Four posts hold an equipment deck above the base plate of an indoor robot, which makes 400 a year. The plate's top and the deck's underside are 147 mm apart and must stay parallel. An M6 screw comes up through the plate and enters the post by 12 mm; an M6 stud enters 12.5 mm from above and joins it to the next post. In the worst case each post carries 220 N downward and 20 N sideways. The fitter must be able to hold it still while the screw and stud are tightened.

Hexagon bar answers the last point at once: a spanner holds it anywhere along its length, with no flats to mill. I take 14 mm aluminium bar, face it to 147 mm in the lathe, and drill and tap both ends. Facing in the lathe keeps the ends square and the four lengths alike, which keeps the deck parallel.

The threads are 16 mm deep, so neither the screw nor the stud reaches the bottom. Twelve millimetres of engagement is twice the thread's diameter, which suits aluminium.

Strength has ample reserve. Around the thread some 140 mm² remain, so 220 N gives 1.6 MPa. The side load bends the post, held at both ends, with 20 × 147 / 2 = 1.5 Nm, or about 5 MPa.

The part in FreeCAD (millimetres):

```python
"""Lower pillar."""

import math

import FreeCAD as App
import Part
from FreeCAD import Vector

TAP_DRILL = {3: 2.5, 4: 3.3, 5: 4.2, 6: 5, 8: 7}  # M8 is fine
FLIP = App.Rotation(Vector(1, 0, 0), 180)

BASE_Z = 65
BASE_T = 4
BASE_TOP = BASE_Z + BASE_T
LOWER_Z = 216
PILLAR_FLATS = 14
PILLAR_THREAD = 16


def tapped_hole(d, depth):
    """A blind thread along +z, and the tap drill's hole beyond it."""
    core, end = TAP_DRILL[d] / 2, depth + 3 * (d - TAP_DRILL[d])
    thread = Part.makeCylinder(d / 2, depth)
    drill = Part.makeCylinder(core, end - depth, Vector(0, 0, depth))
    tip = Part.makeCone(core, 0, 0.6 * core, Vector(0, 0, end))
    return thread.multiFuse([drill, tip]).removeSplitter()


length = LOWER_Z - BASE_TOP

radius = PILLAR_FLATS / 2 / math.cos(math.radians(30))
corners = [
    Vector(radius * math.cos(math.radians(60 * i)), radius * math.sin(math.radians(60 * i)), 0)
    for i in range(6)
]
hexagon = Part.Face(Part.makePolygon(corners + corners[:1]))
post = hexagon.extrude(Vector(0, 0, length))
for end in (App.Placement(), App.Placement(Vector(0, 0, length), FLIP)):
    post = post.cut(tapped_hole(6, PILLAR_THREAD).transformed(end.toMatrix()))

result = post
Part.show(result)
```
